Each of the boat's two rod aerials is held at its foot between a fixed block and a removable half. This note covers the removable half.

Datum: the aerial's axis, halfway up its waist. The waist is 23 mm across and 54 mm long, with a 25 mm shoulder above and below it that should carry the aerial's weight and stop it from sliding. The fixed block is 74 mm wide. Its face is 0.5 mm short of the axis, and the two halves must not touch when tightened. Four M5 screws pass through both, 58 mm apart across the aerial and 37 mm apart in height. Their heads bear on your part.

In a 20 m/s gust the taller aerial is pushed with 3 N, about 310 mm above the datum. The aerials are glass fibre and light alloy and mustn't be scored. Sun, rain and salt. 24 pieces a year.

Wind gives 3 N x 0.31 m = 0.9 N m, or about 25 N between the upper and lower screws, so a plastic part is strong enough for the wind, and it won't score the aerial. With two dozen a year no mould is worth making, and powder-printed PA12 gives bore, ears and holes in one piece.

The part is half a ring with a 23 mm bore and a 5 mm wall, and a flat ear each side. The ears are 7 mm thick under the screw heads and 74 mm across, to match the block. Its face lies 0.5 mm from the axis, which leaves a 1 mm gap between the halves, so that the screws squeeze the aerial and not the block.

The screws load the part far more than the wind does. At a usual 3 N m an M5 screw pulls with about 3 kN. Two of them, 14 mm out from the ring, would bend an ear of 53 x 7 mm to 6000 N x 14 mm / 433 mm3 = 194 MPa, and PA12 bears about 45 MPa: the ear would give way and the gap would close. So turn each screw until the part grips the aerial, then only a quarter turn more. That bends the ears by 0.2 mm, to about 18 MPa, and leaves the gap open.

At 53 mm high it drops into the 54 mm waist with 1 mm to spare, and the shoulders hold the aerial both ways. The four holes are 5.5 mm, and the outer corners have a 2 mm radius.

The part in build123d (millimetres):

```python
"""Aerial strap."""

from build123d import *

SIDES = PORT, STARBOARD = -1, 1
CLEAR = {3: 3.4, 4: 4.5, 5: 5.5, 6: 6.6, 8: 9, 12: 12.3, 16: 16.2, 20: 20.3, 22: 22.3, 48: 48.4}
AERIAL_BOLTS = (58, 37)
SADDLE_W, SADDLE_GAP, SADDLE_EAR, AERIAL_WAIST, AERIAL_WAIST_L = 74, 1, 7, 23, 54
SADDLE_PLAY = 1  # a clamp is this much shorter than the waist that it grips
SADDLE_H = AERIAL_WAIST_L - SADDLE_PLAY


def grid(size, x=0, y=0):
    return [(x + a * size[0] / 2, y + b * size[1] / 2) for a in SIDES for b in SIDES]


with BuildPart() as strap:
    with BuildSketch():
        Circle(AERIAL_WAIST / 2 + 5)
        Rectangle(2 * (SADDLE_EAR + SADDLE_GAP / 2), SADDLE_W)
        fillet(vertices(), 2)
        Circle(AERIAL_WAIST / 2, mode=Mode.SUBTRACT)
    extrude(amount=SADDLE_H / 2, both=True)
    split(bisect_by=Plane.YZ.offset(SADDLE_GAP / 2))
    with Locations(Plane.YZ), Locations(*grid(AERIAL_BOLTS)):
        Hole(CLEAR[5] / 2)

result = strap.part
```
